A welded beam carries a screwed-on arm at its end. The arm needs a true seat there, although the beam warps in welding.

Datum: middle of the beam front plate's end edge; x runs outward, z across.
- Front plate: 25 mm steel, 304 mm wide at this edge, where the pad begins.
- Beam box behind the pad: outer faces at z = ±100, end at x = 295 mm; it carries the pad.
- Arm flange: x = 10 to 345, z = ±160 mm. It has M16 threads at x = 35, 125, 215 and 305, z = ±125, and 12 mm dowels at (260, 125) and (170, −125). Screws go in from the beam's side.
- Cables pass through the flange in an opening of 80 × 70 mm at (170, 0).

The arm puts 2.6 kN m on the joint about the x axis. The seat must lie in one plane with another at the beam's far end. 120 a year.

The pad starts as 25 mm S355 plate, the front plate's thickness, cut by laser and butt-welded to its end. After stress relief it is faced together with the beam's other seat, which removes 2 mm and the warp with it. The finished pad is 345 × 304 × 23 mm.

It matches the front plate's 304 mm width, so the weld runs straight across. The arm's flange begins 10 mm beyond that edge, which keeps the seat off the weld bead.

Eight 17.5 mm holes take the M16 screws. The rows are 250 mm apart, so 2.6 kN m gives 2,600 / (0.25 × 4) = 2.6 kN a screw. At z = ±125 their 24 mm heads stand 13 mm clear of the box. Two reamed 12 mm dowel holes bring the arm back to its place after removal.

The cable opening repeats the flange's 80 × 70 mm, with 20 mm corners that don't cut into the leads.

The part in FreeCAD (millimetres):

```python
"""Tailstock pad.

x is counted from a point on the beam 915 mm inward of the brief's datum, and y is the brief's z.
The pad's back lies on z = 0, and the faced seat looks toward +z.
"""

import FreeCAD as App
import Part
from FreeCAD import Vector


def grid(xs, ys):
    return [(x, y) for x in xs for y in ys]


def both(size):
    return -size, size


PLATE = 25  # seats, drive faces and flanges
CLEAR = {4: 4.5, 5: 5.5, 6: 6.6, 8: 9, 10: 11, 12: 13.5, 16: 17.5, 20: 22}
BIG_DOWEL = 12
HEAD_PAD = (-1385, -1110)
TAIL_PAD = (925, 1260)
PAD_SKIM, BEAM_PLATE_Y, BEAM_PLATE_END = 2, (HEAD_PAD[1] + 10, TAIL_PAD[0] - 10), 152
TAIL_ARM_SCREWS, TAIL_ARM_DOWELS = grid([950, 1040, 1130, 1220], both(125)), [(1175, 125), (1085, -125)]
TAIL_WAY, TAIL_WAY_Y = (80, 70), 1085


def holes(points, d):
    return [Part.makeCylinder(d / 2, PLATE + 2, Vector(x, y, -1)) for x, y in points]


def upright_edges(shape):
    return [e for e in shape.Edges if abs(e.tangentAt(e.FirstParameter).z) > 0.99]


def window(size, at=(0, 0), corner=10):
    box = Part.makeBox(size[0], size[1], PLATE + 2, Vector(at[0] - size[0] / 2, at[1] - size[1] / 2, -1))
    return box.makeFillet(corner, upright_edges(box))


part = Part.makeBox(
    TAIL_PAD[1] - BEAM_PLATE_Y[1],
    2 * BEAM_PLATE_END,
    PLATE - PAD_SKIM,
    Vector(BEAM_PLATE_Y[1], -BEAM_PLATE_END, 0),
)
part = part.makeFillet(6, [e for e in upright_edges(part) if abs(e.CenterOfMass.x - TAIL_PAD[1]) < 0.01])
part = part.cut(window(TAIL_WAY, (TAIL_WAY_Y, 0), 20))
for hole in holes(TAIL_ARM_SCREWS, CLEAR[16]) + holes(TAIL_ARM_DOWELS, BIG_DOWEL):
    part = part.cut(hole)

result = part
Part.show(result)
```
